A vacuum pump of ours has a port through which users with dusty processes can feed nitrogen into the motor room. Most never will, so it leaves the works closed, and I need the closure.

The port is in a cast aluminium wall. Its seat, the datum, is 16.5 mm wide and lies about 3.8 mm below the wall's surface; the closure should not stand out beyond that surface. From the seat an M10 x 1 thread goes 17 mm deep, and a 9 mm hole leads on to the motor room. Round the thread's mouth is a gland 14 mm wide and 1.15 mm deep with a 10 x 1.5 O-ring.

The room behind is at 0.5 mbar, and the atmosphere presses the closure in with 0.1 × π × 7² = 15 N. It is taken out once at most, to fit a nitrogen valve on the same seat, with whatever tool the user has. Volume is 3,000 a year.

With 15 N pushing it home, the plug only has to squeeze its O-ring and stay tight for years. It is turned from solid stainless 304, which does not rust and needs no coating that could shed into the vacuum.

The head is 15.4 mm wide. It covers the 14 mm gland with 0.7 mm to spare all round and stops on the metal seat, so the ring is always squeezed from 1.5 to 1.15 mm, or 23 %, however hard the plug is tightened. At 3.8 mm high it ends about level with the wall.

A slot 1.5 mm wide and 1.5 mm deep runs right across the head. A plain screwdriver turns it, which is enough for a plug that is opened once, and 2.3 mm of the head remain under the slot.

The threaded end is 15 mm long, 2 mm shorter than the thread in the wall, so it cannot bottom before the head seats. A relief under the head lets the thread run out clear of the O-ring's land.

The part in CadQuery (millimetres):

```python
"""Purge plug."""

import cadquery as cq

PURGE_M = 10
PURGE_SEAT = 16.5
PURGE_HEAD, PURGE_THREAD, PURGE_SLOT = (7.7, 3.8), 15, 1.5


def groove(r, floor, start, end):
    return [(r, start), (floor, start), (floor, end), (r, end)]


def threaded_end(m, length):
    """From the tip to the shoulder at z = 0: chamfer, thread, relief, land for the O-ring."""
    return [(m / 2 - 0.7, -length), (m / 2, 0.7 - length), *groove(m / 2, m / 2 - 0.7, -3.2, -1.2), (m / 2, 0)]


def turned(outline):
    return cq.Workplane("XZ").polyline(outline).close().revolve(360, (0, 0), (0, 1))


def plug_outline(m, length, head):
    r, height = head
    return [*threaded_end(m, length), (r, 0), (r, height - 0.4), (r - 0.4, height)]


plug = turned([(0, -PURGE_THREAD), *plug_outline(PURGE_M, PURGE_THREAD, PURGE_HEAD), (0, PURGE_HEAD[1])])
slot = cq.Workplane("XY", origin=(0, 0, PURGE_HEAD[1])).box(PURGE_SLOT, PURGE_SEAT, 2 * PURGE_SLOT)

result = plug.cut(slot)
```
